Where a wheel axle leaves the pressurised hull of a pipe crawler, this part holds its bearings and seals. Distances run outward from the crawler's centre plane. The hull wall has a 61 mm bore, an outer face at 64 mm and four M4 threads on a 74 mm circle. The mouth of the bore is widened to 66.4 mm, 1.55 mm deep, for a 61 × 2 O-ring round the part. Two bearings, 20 × 42 × 12, stand at 51 to 63 and 67 to 79 mm. A 2.5 mm support ring and two 25 × 42 × 5 lip seals follow, up to 91.5 mm. The axle's 48 mm flange turns from 92 mm outward, and the wheel turns round everything beyond 67.5 mm with an 86 mm bore.

The tyre, centred at 147 mm, can load the axle with 211 N, weight and traction combined. Gas at 0.5 bar presses from inside, gritty water from outside. The yearly need is 360.

Everything here is concentric, so it is turned from 6061 and anodised, with only four screw holes to drill.

The tyre's overhang alone puts 211 × (147 − 57) / 16 = 1,190 N on the outer bearing. A 3.9 mm shoulder with a 36 mm bore separates the two 42 mm seats. The inner seat is 12.1 mm deep, which leaves the axle stack 0.1 mm of float. The outer seat simply runs on to the end, so one bore aligns bearing, support ring and both seals.

A 60.97 mm spigot centres the part in the hull. The 82 mm flange is 4 mm thick, squeezes the O-ring by 0.45 mm to seal the joint with the hull, and keeps 2 mm from the turning wheel all round. Outside it the nose shrinks to 50 mm, a 4 mm wall round the seals, and stops 0.5 mm short of the axle's flange. That narrow gap keeps coarse grit off the outer lip.

The part in build123d (millimetres):

```python
"""Seal carrier. A bearing seat on each side of a shoulder; the outer one goes on as the seat of the seals."""

import math
from build123d import *

UP = (0, 0, 1)
ON_BASE = (Align.CENTER, Align.CENTER, Align.MIN)
HANGING = (Align.CENTER, Align.CENTER, Align.MAX)
CLEARANCE = {3: 3.4, 4: 4.5, 5: 5.5, 6: 6.6, 8: 9}
LEAD_IN = 0.5
SLIP = 0.03  # comes off a spigot


def sind(angle):
    return math.sin(math.radians(angle))


def cosd(angle):
    return math.cos(math.radians(angle))


def circle_of(diameter, count, start=45):
    return [(diameter / 2 * cosd(start + 360 * k / count), diameter / 2 * sind(start + 360 * k / count)) for k in range(count)]


WHEEL_X = 67.5
CORE_SEAT = 31
HULL_HALF = 64
AXLE_FLANGE_T = 6.5
BEARING_D = 42
BEARING_W = 12
BEARING_GAP = 4
LABYRINTH = 0.5
CARRIER_SPIGOT, CARRIER_X, CARRIER_FLANGE_D, CARRIER_FLANGE_T, CARRIER_NOSE_D, CARRIER_SHOULDER_D = 61, 51, 82, 4, 50, 36
CARRIER_HOLES, END_FLOAT = circle_of(74, 4), 0.1
OUTER_BEARING_X = CARRIER_X + BEARING_W + BEARING_GAP
WHEEL_SEAT_X = WHEEL_X + CORE_SEAT
AXLE_FLANGE_X = WHEEL_SEAT_X - AXLE_FLANGE_T


def facing(point, way, across=None):
    """A place whose z points along way."""
    return Plane(origin=tuple(point), z_dir=tuple(way), x_dir=across).location


def level(points, z):
    return [(x, y, z) for x, y in points]


def holes(points, way, d, depth):
    """Flat holes into the face that looks along way."""
    with Locations(*[facing(point, way) for point in points]):
        Cylinder(d / 2, depth, align=HANGING, mode=Mode.SUBTRACT)


def disc(d, z0, z1, mode=Mode.ADD):
    with Locations((0, 0, min(z0, z1))):
        Cylinder(d / 2, abs(z1 - z0), align=ON_BASE, mode=mode)


def rims(part, *circles):
    """The round edges about z that are given as (diameter, z)."""
    return [e for e in part.edges().filter_by(GeomType.CIRCLE)
            if any(abs(2 * e.radius - d) < 0.002 and (e.arc_center - Vector(0, 0, z)).length < 0.002 for d, z in circles)]


flange, nose, spigot = HULL_HALF + CARRIER_FLANGE_T, AXLE_FLANGE_X - LABYRINTH, CARRIER_SPIGOT - SLIP
with BuildPart() as carrier:
    disc(spigot, CARRIER_X, HULL_HALF)
    disc(CARRIER_FLANGE_D, HULL_HALF, flange)
    disc(CARRIER_NOSE_D, flange, nose)
    disc(CARRIER_SHOULDER_D, CARRIER_X, nose, Mode.SUBTRACT)
    disc(BEARING_D, CARRIER_X, CARRIER_X + BEARING_W + END_FLOAT, Mode.SUBTRACT)
    disc(BEARING_D, OUTER_BEARING_X, nose, Mode.SUBTRACT)
    chamfer(rims(carrier, (spigot, CARRIER_X), (BEARING_D, CARRIER_X), (BEARING_D, nose), (CARRIER_FLANGE_D, flange), (CARRIER_NOSE_D, nose)), LEAD_IN)
    holes(level(CARRIER_HOLES, flange), UP, CLEARANCE[4], CARRIER_FLANGE_T)

result = carrier.part
```
